At the front of a waffle baker, a cradle for the turning head needs a support on the steel deck. The cradle is a strip 17 mm wide whose underside is a hollow-backed arc of 19.8 mm radius, centred 128.25 mm above the deck; two M4 screws come up through the deck at 11 mm either side of the centre line, 13 mm behind the support's front face. Allow 100 N downwards and 50 N sideways at the cradle, with hot batter, steam and daily wiping, for 3,000 machines a year.

A sideways push of 50 N at 128 mm puts 6.4 N m on the foot, so the support should be widest at the deck. I fold it as a channel from 1.5 mm stainless 430, laser cut first. It tapers from 50 mm wide at the bottom to 31 mm at the top, with sides 14 mm deep.

The closed face looks forward and wipes clean. The foot turns backwards by 26 mm and is hidden behind it. Two 5.4 mm holes in the foot take M4 clinch nuts, because 1.5 mm sheet is too thin for a useful thread and the screws arrive from below.

The top edge is scooped to a 19.8 mm radius, so the cradle lies in it along an arc. That locates the cradle for welding and gives the weld a longer line than a flat top would.

The model, in CadQuery:

```python
"""Post. Tapered channel with a foot; its top is scooped to the cradle."""

from math import sqrt
import cadquery as cq

BRACKET = 1.5                               # sheet thickness; inside bend radius = thickness
CLINCH_HOLE = 5.4
AXIS_H = 128
NOSE_R = 18
POST_HALF = (25, 15.5)
POST_D = 14
POST_FOOT = 26
POST_SCREWS = [(11, -13), (-11, -13)]
CRADLE_R = NOSE_R + 0.3
CRADLE_H = AXIS_H + CRADLE_R - NOSE_R - 0.05
Y = cq.Vector(0, 1, 0)
Z = cq.Vector(0, 0, 1)
REAR = "XZ"


def flange(corner, inward, rise, width, height, t):
    """A square flange with its bend; corner is the middle of the outside corner line."""
    inner, outer = 2 * t - t / sqrt(2), 2 * t - 2 * t / sqrt(2)
    return (
        cq.Workplane(cq.Plane(corner, inward, inward.cross(rise)))
        .moveTo(0, height)
        .lineTo(t, height)
        .lineTo(t, 2 * t)
        .threePointArc((inner, inner), (2 * t, t))
        .lineTo(2 * t, 0)
        .threePointArc((outer, outer), (0, 2 * t))
        .close()
        .extrude(width / 2, both=True)
    )


bend, seat_r = 2 * BRACKET, CRADLE_R + BRACKET
low, high = POST_HALF[0] - bend, POST_HALF[1] - bend
top = CRADLE_H - sqrt(seat_r**2 - high**2)

post = (
    cq.Workplane(REAR)
    .moveTo(-low, bend)
    .lineTo(low, bend)
    .lineTo(high, top)
    .threePointArc((0, CRADLE_H - seat_r), (-high, top))
    .close()
    .extrude(BRACKET)
)
post = post.union(flange(cq.Vector(0, 0, 0), Z, Y * -1, 2 * low, POST_FOOT, BRACKET))
for s in (1, -1):
    start, end = cq.Vector(s * low, 0, bend), cq.Vector(s * high, 0, top)
    along = (end - start).normalized()
    inward = along.cross(Y) * s
    corner = (start + end) * 0.5 + along - inward * bend
    post = post.union(flange(corner, inward, Y * -1, (end - start).Length - 2, POST_D, BRACKET))

screws = cq.Workplane("XY").pushPoints(POST_SCREWS).circle(CLINCH_HOLE / 2).extrude(3, both=True)
result = post.cut(screws)
```
